On top of a loader jib, a tie is wanted between the jib and the top edge of its 6 mm back plate, 300 a year. Take x forward from the plate's front face and height from its top edge. The jib, an 80 × 70 × 10 mm tube with 15 mm corner radii, rises forward at 25°, and its top face crosses height zero at x = 272. The jib carries 16.3 kN at x = 804. The tie also carries an M12 lifting eye with 20.5 mm of thread at x = 80, used only for the bare 75 kg frame, and a 3 kg valve held by two M8 screws at x = 160 and 200. The frame works outdoors and is painted.

A straight tie with two flat seats is a length of flat bar. I saw it from 40 × 20 mm S355, 317 mm long, so that it covers the back plate's edge and reaches x = 311.

The front end is scarfed at 25° on the mill and lies on the jib for about 43 mm. It tapers to a 2 mm nose, so the section changes gradually where the jib is highly stressed. There the jib sees 16.3 kN × 0.493 m / 42 cm³ = 190 MPa, and the weld's toe should be ground.

The 20 mm thickness gives the eye bolt a full thread without a nut. All three holes are tapped right through: one M12 and two M8, on the centre line. The 40 mm width lies within the 50 mm flat between the jib's rounded corners, and leaves 5 mm of it on each side for the fillet welds.

The part in build123d (millimetres):

```python
"""Stay. Here x runs rearward and the back plate's front face is at x = 20, so a place x in the brief is 20 - x here; z = 0 is the plate's top edge."""

import math
from build123d import *

FOOT_X, LEAN = 982, 11.5                      # parked, the frame leans forward
SOCKET = 40
BACK_T = 6
BACK_W = (495, 930)
BACK_U = SOCKET / 2                           # the back plate's front face
JIB = 70
JIB_RISE = 13.5
TIP_X = -13
TIP_Z = 960
STAY_W, STAY_T, STAY_NOSE, LIFT_EYE_U = 40, 20, 2, -60                               # the eye lifts the bare frame; the whole unit is slung round the jib
VALVE_U = -160
VALVE_SCREW = 20


def sin(angle):
    return math.sin(math.radians(angle))


def cos(angle):
    return math.cos(math.radians(angle))


def tan(angle):
    return math.tan(math.radians(angle))


def section(*points):
    """Half of a turned piece's section, from points (r, z)."""
    return Face(Wire.make_polygon([(r, 0, z) for r, z in points]))


def hole(at, along, d, depth, **more):
    """A drilled hole; more may give tap, tap_depth, pitch, ream, and flat for a floor without a point."""
    return dict(at=list(at), along=list(along), d=d, depth=depth, **more)


def drilled(holes):
    """What these holes take away, with the drills' points."""
    cuts = []
    for h in holes:
        r, wide, deep = h["d"] / 2, h.get("tap", h.get("ream", h["d"])) / 2, h.get("tap_depth", h["depth"])
        steps = [(wide, deep)] + [(r, deep)] * (wide > r) + [(r, h["depth"])] * (h["depth"] > deep)
        point = 0 if h.get("flat") else r / tan(59)
        cuts.append(Plane(origin=h["at"], z_dir=h["along"]) * Solid.revolve(section((0, 0), (wide, 0), *steps, (0, h["depth"] + point)), 360, Axis.Z))
    return cuts


JIB_ANGLE = JIB_RISE + LEAN
TIP_U, TIP_W = (TIP_X - FOOT_X) * cos(LEAN) + TIP_Z * sin(LEAN), (FOOT_X - TIP_X) * sin(LEAN) + TIP_Z * cos(LEAN)
STAY_U = TIP_U + (TIP_W + JIB / 2 / cos(JIB_ANGLE) - BACK_W[1]) / tan(JIB_ANGLE)      # where its underside meets the jib
STAY_START = STAY_U - (STAY_T - STAY_NOSE) / tan(JIB_ANGLE)
STAY_HOLES = [hole((LIFT_EYE_U, 0, STAY_T), (0, 0, -1), 10.2, STAY_T + 6, tap=12, tap_depth=STAY_T + 4),
              *[hole((VALVE_U + s * VALVE_SCREW, 0, STAY_T), (0, 0, -1), 6.8, STAY_T + 5, tap=8, tap_depth=STAY_T + 3) for s in (-1, 1)]]

with BuildPart() as stay:
    with BuildSketch(Plane.XZ):           # scarfed to lie on the jib
        Polygon((STAY_U, 0), (BACK_U + BACK_T, 0), (BACK_U + BACK_T, STAY_T), (STAY_START, STAY_T), (STAY_START, STAY_T - STAY_NOSE), align=None)
    extrude(amount=STAY_W / 2, both=True)
    add(drilled(STAY_HOLES), mode=Mode.SUBTRACT)

result = stay.part
```
